- Protects the cable harness where it climbs the outside of a robot's lower arm, and holds it in place there.
- Datum: the shoulder axis and the middle of the arm's outer face.
- The arm offers four bosses with M6 threads, 197 and 510 mm up and 23 mm to each side. They stand 14 mm proud of the face.
- The harness is about 17 mm thick. It lies over a shallow groove in the arm, 27 mm wide and 10 mm deep, between the bosses.
- Below, it arrives from a free loop. Above 540 mm it swings outward into another loop, which moves with every stroke of the elbow.
- People lean on it and knock it with workpieces.
- The harness is changed at a depot.
- 1,500 a year.

A long, shallow channel that gets leaned on is a job for bent sheet: no tool to pay for, and it dents where plastic would crack. It is 2 mm DC01 steel, laser-cut, bent and powder-coated.

The channel is 388 mm long and 76 mm wide. Its sides fold back 14 mm, which stiffens it, and stop 2 mm short of the arm's face, so they cannot rub the paint. It rests on the four bosses and takes four M6.

Four pairs of slots, about 120 mm apart, let cable ties hold the harness to the cover itself. The fitter ties it in first and then screws both on together.

At the top, a 60 mm wide tongue runs on for 46 mm and flares outward by 12°. That starts the moving harness on its turn but doesn't finish it: the harness leaves nearly square to the arm, and would saw on the tongue's end if that were a bare 2 mm edge with sharp corners. The channel's lower edge, where the harness comes in from its other loop, would cut it in the same way. So rubber edge trim for 2 mm sheet is pushed over both edges after coating. The tongue's two corners are rounded to 15 mm, and its trim runs round them. The trim wears in the harness's place, and is renewed with it at the depot.

The part in build123d (millimetres):

```python
"""Arm cable cover.

z runs up the arm from the shoulder axis, and -y points outward. The arm's outer face is at y = -186, not at 0.
"""

import math
from collections import namedtuple
from build123d import *

X, Y, Z = Vector(1, 0, 0), Vector(0, 1, 0), Vector(0, 0, 1)
Bore = namedtuple("Bore", "at way d depth kind sink sink_d fine", defaults=("drill", 0, 0, 0))
PITCH = {2: 0.4, 3: 0.5, 4: 0.7, 5: 0.8, 6: 1, 8: 1.25, 10: 1.5, 12: 1.75, 16: 2, 20: 1.5}
CLEARANCE = {2: 2.4, 3: 3.4, 4: 4.5, 5: 5.5, 6: 6.6, 8: 9, 10: 11, 16: 17.5}
COUNTERBORE = {2: 4.3, 3: 6, 4: 8, 5: 10, 6: 11, 8: 14.5, 10: 17.5, 16: 31}


def sin(angle):
    return math.sin(math.radians(angle))


def cos(angle):
    return math.cos(math.radians(angle))


def tan(angle):
    return math.tan(math.radians(angle))


def spot(axis, level, u, v):
    """The point (u, v) of the plane across an axis, the other two coordinates in their natural order."""
    return Vector({"x": (level, u, v), "y": (u, level, v), "z": (u, v, level)}[axis])


def on(axis, level, points):
    return [spot(axis, level, *p) for p in points]


def grid(us, vs):
    return [(u, v) for u in us for v in vs]


def oblong(u0, u1, v0, v1, r=0):
    return [(u0, v0, r), (u1, v0, r), (u1, v1, r), (u0, v1, r)]


def both_sides(half):
    """An outline from its half at positive u."""
    return [*half, *[(-p[0], *p[1:]) for p in reversed(half)]]


def neighbours(corners):
    points = [Vector(*c[:2]) for c in corners]
    for k, (here, corner) in enumerate(zip(points, corners)):
        yield here, (points[k - 1] - here).normalized(), (points[(k + 1) % len(points)] - here).normalized(), (*corner, 0)[2]


def tap_pitch(bore):
    return bore.fine or PITCH[bore.d]


def clear(at, way, size, depth, sink=0):
    return Bore(at, way, CLEARANCE[size], depth, "drill", sink, COUNTERBORE[size] if sink else 0)


LEAD_IN = 0.5
REAMER_LEAD = 0.7
THIN_GROOVE = (1.4, 2.5)
ARM_OUTER = -186
COVER_T = 2
COVER_SEAT = -200
COVER_HALF = 37
COVER_SCREWS = grid((-23, 23), (197, 510))
COVER_SPAN, COVER_TONGUE, COVER_FLARE = (152, 540), 36, 12
TONGUE_R = 15  # rubber edge trim, not drawn, follows these corners; the channel's lower edge has it too
COVER_TIES, TIE_SLOT = (172, 290, 410, 528), oblong(5, 9, -4, 4, 1)


def facing(at, way, turn=0):
    """A place whose z points along way, turned about it."""
    return Plane(at, x_dir=Y if abs(way.X) > 0.9 else X - way * way.X, z_dir=way).location * Rot(0, 0, turn)


def outline(axis, level, corners):
    """A sketch of lines with rounded corners, across an axis."""
    runs = []
    for here, back, ahead, r in neighbours(corners):
        half = math.acos(max(-1, min(1, back.dot(ahead)))) / 2
        run = [here + back * (r / math.tan(half)), here + (back + ahead).normalized() * (r / math.sin(half) - r), here + ahead * (r / math.tan(half))] if r else [here]
        runs.append([spot(axis, level, p.X, p.Y) for p in run])
    edges = []
    for run, following in zip(runs, runs[1:] + runs[:1]):
        if len(run) == 3:
            edges.append(Edge.make_three_point_arc(*run))
        edges.append(Edge.make_line(run[-1], following[0]))
    return Face(Wire(edges))


def prism(axis, start, end, corners, mode=Mode.ADD):
    return extrude(outline(axis, start, corners), end - start, dir=spot(axis, 1, 0, 0), mode=mode)


def pilot_drill(bore):
    """Diameter and full depth of the drill that goes before a tap or reamer."""
    if bore.kind == "tap":
        return round(bore.d - tap_pitch(bore) + 0.001, 1), bore.depth + 2 * tap_pitch(bore)
    return round(bore.d - (0.5 if bore.d > 13 else 0.2), 1), bore.depth + REAMER_LEAD


def bores(*groups):
    holes = []
    for bore in groups:
        r = bore.d / 2
        mouth = [(bore.sink_d / 2, 0), (bore.sink_d / 2, -bore.sink), (r, -bore.sink)] if bore.sink else [(r + LEAD_IN, 0), (r, -LEAD_IN)] if bore.kind == "seat" else [(r, 0)]
        end = [(0, -bore.depth - (r / tan(59) if bore.kind == "pointed" else 0))]
        if bore.kind in ("tap", "ream"):
            d, depth = pilot_drill(bore)
            end = [(d / 2, -bore.depth), (d / 2, -depth), (0, -depth - d / 2 / tan(59))]
        section = oblong(r - THIN_GROOVE[1] / 2, r + THIN_GROOVE[1] / 2, -bore.depth, 0) if bore.kind == "groove" else [(0, 0), *mouth, (r, -bore.depth), *end]
        tool = Solid.revolve(outline("y", 0, section), 360, Axis.Z)
        holes += [tool.moved(facing(p, bore.way)) for p in bore.at]
    add(holes, mode=Mode.SUBTRACT)


def strip(line, thickness):
    """The section of a sheet along its middle line, bent at an inner radius of one thickness."""
    sides = {1: [], -1: []}
    for k, (here, back, ahead, _) in enumerate(neighbours(line)):
        for side, corners in sides.items():
            if k in (0, len(line) - 1):
                p, r = here + Z.cross(-back if k else ahead) * (side * thickness / 2), 0
            else:
                bend = ahead.cross(back).Z
                p, r = here + (back + ahead) * (side * thickness / 2 / bend), thickness * (1 if side * bend > 0 else 2)
            corners.append((p.X, p.Y, r))
    return sides[1] + sides[-1][::-1]


web, root = COVER_SEAT - COVER_T / 2, COVER_SPAN[1] + 10
with BuildPart() as cover:
    prism("z", *COVER_SPAN, strip(both_sides([(COVER_HALF, ARM_OUTER - 2), (COVER_HALF, web)]), COVER_T))
    prism("x", 7 - COVER_HALF, COVER_HALF - 7, strip([(web, COVER_SPAN[1]), (web, root), (web - COVER_TONGUE * sin(COVER_FLARE), root + COVER_TONGUE * cos(COVER_FLARE))], COVER_T))
    end = cover.faces().sort_by(Axis.Z)[-1]
    fillet([e for e in end.edges() if e.length < 2 * COVER_T], TONGUE_R)
    for z in COVER_TIES:
        for side in (1, -1):
            prism("y", COVER_SEAT - COVER_T, COVER_SEAT, [(side * x, z + v, r) for x, v, r in TIE_SLOT], Mode.SUBTRACT)
    bores(clear(on("y", COVER_SEAT - COVER_T, COVER_SCREWS), -Y, 6, COVER_T))

result = cover.part
```
